Between a balance's steel pan and the pin that carries it sits a removable support, which passes on up to 1.18 N, leads static charge from pan to pin, and keeps spills out of the opening round the pin. Heights are from the pan's underside, which is flat over 81 mm inside a rim 89 mm across and 4.5 mm deep: the pin ends in a cone, 7 mm across at 12 mm down and 6 mm at 3.5 mm down, and a fixed collar round it, 23 mm outside and 19 mm inside, has its top at 4 mm down. If a hand presses with 20 N, the pin gives way, and after 2 mm the support must land on a fixed floor that lies 10.7 mm down and is flat out to 88.4 mm across; users lift the support out without tools and wipe it with water or 70% ethanol, and the yearly need is 8,000.

One moulding does the carrying, hooding and landing. I choose a polycarbonate made conductive, so that charge on the pan can drain to the pin. Its resistance to ethanol is to be tested.

The plate is 1.5 mm thick and so clears the collar by 2.5 mm. After sinking 2 mm it still has 0.5 mm; a 2 mm plate would touch the collar just as the rim lands. The rim is 88.4 mm across and reaches 8.7 mm down, which leaves the 2 mm to the floor. It lands far out, so a push near the pan's edge is caught as well.

The hub has a socket with the cone's own taper, 1 in 8.5, and grips its upper 7 mm. The socket's roof stays clear of the cone's tip, so the taper alone seats the support, without play.

A skirt reaches 3 mm below the collar's top and stands 2 mm outside it, so drips fall outside the collar. Through four 20 mm holes in the plate, fingers reach the skirt to lift the part.

CAD program (build123d, mm):

```python
"""Pan support. Its top is z = 0. The hub sits on the cone, the skirt hoods the fixed collar, and under overload the rim lands on the fixed floor."""

from build123d import *

deck_z = 89.5
collar_d = 23
collar_z = 97.5
play = 0.3
pan_d = 90
pan_z = 102
pan_t = 0.5
plate_t = 0.8
overload = 2
finger_d = 20
finger_r = 26
cell_z = 20
cell_h = 45
cone_d = (7, 6)
cone_h = 8.5
cone_foot = 24.5


def outline(corners, plane=Plane.XY):
    """A face through corners (u, v) or (u, v, radius)."""
    with BuildSketch(plane) as sketch:
        Polygon(*[c[:2] for c in corners], align=None)
        for u, v, radius in (c for c in corners if len(c) == 3):
            fillet(sketch.vertices().sort_by_distance((u, v))[0], radius)
    face = sketch.sketch.face()
    return face if face.normal_at().dot(plane.z_dir) > 0 else -face


def turned(profile):
    """A round piece from its half section (radius, z)."""
    with BuildPart() as piece:
        revolve(outline(profile, Plane.XZ), Axis.Z)
    return piece.part


receiver_top = cell_z + cell_h
cone_z, support_z = receiver_top + cone_foot, pan_z - pan_t
support_r, support_rim, skirt_r = pan_d / 2 - pan_t - play, support_z - (deck_z + plate_t + pan_t + overload), collar_d / 2 + 3.3

taper, r = (cone_d[0] - cone_d[1]) / 2 / cone_h, support_r
hub, skirt = cone_z + 1.5 - support_z, collar_z - 3 - support_z
socket = lambda z: (cone_d[0] / 2 - taper * (z + support_z - cone_z), z)
with BuildPart() as support:
    add(turned([(0, 0), (r - 3.9, 0), (r - 0.1, -2.3), (r, -support_rim), (r - 1.2, -support_rim), (r - 1.4, -3, 0.8), (r - 4.2, -1.5, 0.8), (skirt_r, -1.5, 0.4),
                (skirt_r - 0.1, skirt), (skirt_r - 1.2, skirt), (skirt_r - 1.3, -1.5, 0.4), (5, -1.5, 0.4), (4.8, hub), socket(hub), (*socket(-1.5), 0.8), (0, -1.5)]))
    with PolarLocations(finger_r + 1, 4):  # fingers reach the skirt through these
        Hole(finger_d / 2)

result = support.part
```
